Grease in a robot joint's gear must not reach the motor beside it, so a fixed wall is needed between them, 75 a year. The gear's back face is 110 mm across, open to 61.9 mm inside, and is held to the housing by twelve M4 screws on a 102 mm circle, first at 15°, which can pass through the wall. Measured from that face, the motor's windings begin 2 mm away on the far side, and on the gear side there is 16 mm of free depth round a 32 mm shaft that turns at 3,030 rpm in a bought 32 × 42 × 4 mm lip seal.

With 2 mm between gear and windings, the wall can only be thin, but the lip seal needs 4 mm of depth. I make the plate 1.5 mm thick, which leaves 0.5 mm to the windings, and put the seal in a hub that reaches back into the gear's open centre.

The hub is 47 mm outside, well inside the 61.9 mm opening, and 4.5 mm long. The seal presses into its 42 mm bore and stops against a 39 mm lip, so it can't move toward the motor.

The rim is 109.9 mm across and lies between gear and housing. Twelve 4.5 mm holes let the gear's own screws clamp it, so it needs no others. Sealant on both faces shuts the joint. I turn it from 6061, which gives the flat faces and the seal bore together.

CAD program (build123d, mm):

```python
"""Large seal plate. The gear's back face is at z = 44, and +z points to the motor."""

from types import SimpleNamespace
from build123d import *

LEAD = 0.5
CLEAR = {2: 2.4, 2.5: 2.9, 3: 3.4, 4: 4.5, 5: 5.5, 6: 6.6, 8: 8.5}


def columns(**table):
    """One set of named sizes for each column of a table."""
    return [SimpleNamespace(**dict(zip(table, column))) for column in zip(*table.values())]


LARGE_RING, FOREARM_RING, SMALL_RING = RINGS = columns(
    band=(14, 14, 8),
    band_d=(116, 100, 77),
    neck=(110, 94, 72),  # under the band
    socket=(98, 82, 62),
    lip=(6, 6, 5.5),  # the neck's end face
    spigot=(12, 12, 8.5),
    room=(94, 78, 59),  # the cored passage behind the socket
    screw=(4, 4, 3),
    screw_length=(12, 12, 10),
    screws=(8, 8, 8),
    screw_z=(0, 0, 0.8),
    pin=(5, 5, 3),  # twice as long as thick, and half of it in the spigot
    pin_z=(2, 2, 2.5),
)
LARGE, SMALL = columns(
    name=("Large", "Small"),
    ring=(LARGE_RING, SMALL_RING),
    # housing
    d=(116, 77),
    end=(7.5, 4.5),
    port_d=(113, 75),
    blend=(12, 8),
    rim=(34.5, 26),  # the slanted rim, above the port's axis
    rim_slope=(24, 16),
    rim_wall=(4, 3.5),
    deck=(72, 59),  # the face that carries the bearing plate
    # cap: its crown above the port's axis, and how full its shoulder is (2 would be an ellipse)
    crown=(72.5, 64),
    fullness=(3.4, 5.2),
    cap_wall=(2.5, 2),
    # lip ring between housing and output flange
    seal_d=(112, 73), seal_z=(7.5, 6), collar=(104, 66), collar_top=(11, 9),
    # strain-wave gear with crossed-roller bearing, and its two bolt circles
    gear=("SHG-25-100-2SO", "SHF-14-100-2SO"), gear_d=(110, 70), gear_face=(12, 10), gear_foot=(16, 12.5), gear_back=(40, 28), gear_seat=(44, 31.5),
    spline_d=(85, 50), spline_top=(25, 20), teeth_d=(63.5, 35.6), race_d=(89, 54),
    gear_screw=(4, 3), gear_screw_length=(40, 30), gear_circle=(102, 64), gear_screws=(12, 8),
    flange_circle=(77, 44), flange_screw_length=(16, 12), flange_screws=(16, 8), flange_web=(8, 6),
    wave_bore=(28, 17), wave_top=(28, 22),
    # lip ring on the rotor shaft, in the plate that shuts the gear's grease in
    shaft_seal_bore=(32, 20), shaft_seal_d=(42, 26),
    # frameless motor
    stator_d=(94, 50), stator_bore=(59, 30), stack=((51, 65), (39, 52)), winding_d=(90, 47), rotor_bore=(40, 20),
    # rotor bearings, hollow shaft and cable tube
    bearing=("6805", "6802"), bearing_bore=(25, 15), bearing_d=(37, 24), bearing_width=(7, 5), inner_ring=(28.8, 17.9),
    shaft_bore=(22, 12), tube_stock=(21, 11), tube_d=(20, 10), tube_bore=(17, 8), dish=(3, 1.5),
    # the cable tube's own bearing, in the top of the brake hub
    tube_bearing=("6704", "6700"), tube_bearing_d=(27, 15), tube_inner_ring=(22, 11.4),
    # bearing plate, and its window for the motor's wires and their plug
    plate=(5, 5), plate_d=(106, 67), plate_screw=(3, 2.5), plate_screw_length=(10, 10), plate_circle=(100, 59),
    lead_radius=(38, 19), window=((26, 11), (12, 7)),
    # brake and encoders
    star_d=(50, 29), star=(2.5, 2), star_bore=(30, 18), star_hub=(38, 22), star_arm=(6, 4.5), encoder_d=(39, 26),
    solenoid=((22, 12, 12), (15, 10, 10)), unit_screw=(2.5, 2),
    pin_force=((0.3, 0.6), (0.15, 0.3)),  # newtons on the solenoid's pin, engaged and pulled back
    # The star is gripped between two bronze washers by a disc spring: (sheet, free height, fitted height, newtons).
    # At a friction of 0.15 it slips at 2.1 and 0.33 N m, which is 212 and 33 at the joint: over the peak torque, and under the gears' momentary 369 and 54.
    brake_spring=((0.7, 1.5, 1, 410), (0.35, 0.8, 0.5, 110)),
    # retaining rings on the brake hub (DIN 471) and in the bearing plate: thickness, and depth of the groove
    clip=(1.5, 1.2), clip_groove=(0.7, 0.5),
    # drive board on three posts
    post_radius=(44, 26.5), post=(27, 23), post_stud=(5, 4), cap_post=(18, 15), post_flats=(5.5, 5), board_d=(98, 61), board_hole=(20, 12),
    # sockets on the board: (kind, ways, angle, radius); port and centre stand between their two power contacts
    sockets=(dict(port=("ZH", 3, 34, 33), centre=("ZH", 3, 125, 20), motor=("VH", 6, 270, 32), brake=("PH", 2, 90, 39), encoder=("PH", 6, 180, 39)),
             dict(port=("ZH", 3, 40, 20), centre=("ZH", 3, 130, 14), motor=("XH", 3, 300, 17), brake=("PH", 2, 88, 22.5), encoder=("PH", 6, 188, 22))),
    wire=(2.4, 1.8), motor_wire=(1.5, 1.2),
    # N m at the joint. Large: the motor's 1.6 and 1.9, times 101 and 0.78; its gear bears 140 and 204. Small: the gear's own limits.
    rated=(125, 11), peak=(150, 28),
)
SEAL_PLATE = 1.5
SHAFT_SEAL = 4
DOWN = (Align.CENTER, Align.CENTER, Align.MAX)
FLIP = Rot(180, 0, 0)


def section(*corners):
    """Half the section of a round piece, from corners (diameter, z). A third number chamfers the corner, or rounds it if negative."""
    with BuildSketch(Plane.XZ) as half:
        Polygon(*[(d / 2, z) for d, z, *_ in corners], align=None)
        for d, z, size in (c for c in corners if len(c) == 3):
            corner = half.vertices().sort_by_distance((d / 2, z, 0))[0]
            if size > 0:
                chamfer(corner, size)
            else:
                fillet(corner, -size)
    return half.sketch


def drill(places, d, depth):
    """Holes that go in against each place's z."""
    with Locations(*places):
        Cylinder(d / 2, depth, align=DOWN, mode=Mode.SUBTRACT)


def bolt_circle(count, d, z, start=None):
    first = 180 / count if start is None else start
    return [Rot(0, 0, first + 360 * k / count) * Pos(d / 2, 0, z) for k in range(count)]


def gear_floor(s):
    """The housing's shoulder, on which the seal plate and the gear are bolted."""
    return s.gear_seat + SEAL_PLATE


def gear_seats(s, z):
    return [p * FLIP for p in bolt_circle(s.gear_screws, s.gear_circle, z)]


s = LARGE

hub, rim, foot = s.shaft_seal_d + 5, s.gear_d - 0.1, s.gear_seat - SHAFT_SEAL - LEAD
with BuildPart() as part:
    revolve(section((s.shaft_seal_d, foot, LEAD), (hub, foot, 0.3), (hub, s.gear_seat), (rim, s.gear_seat), (rim, gear_floor(s), 0.3),
                    (s.shaft_seal_d - 3, gear_floor(s), 0.3), (s.shaft_seal_d - 3, s.gear_seat), (s.shaft_seal_d, s.gear_seat)))
    drill(gear_seats(s, s.gear_seat), CLEAR[s.gear_screw], SEAL_PLATE)

result = part.part
```
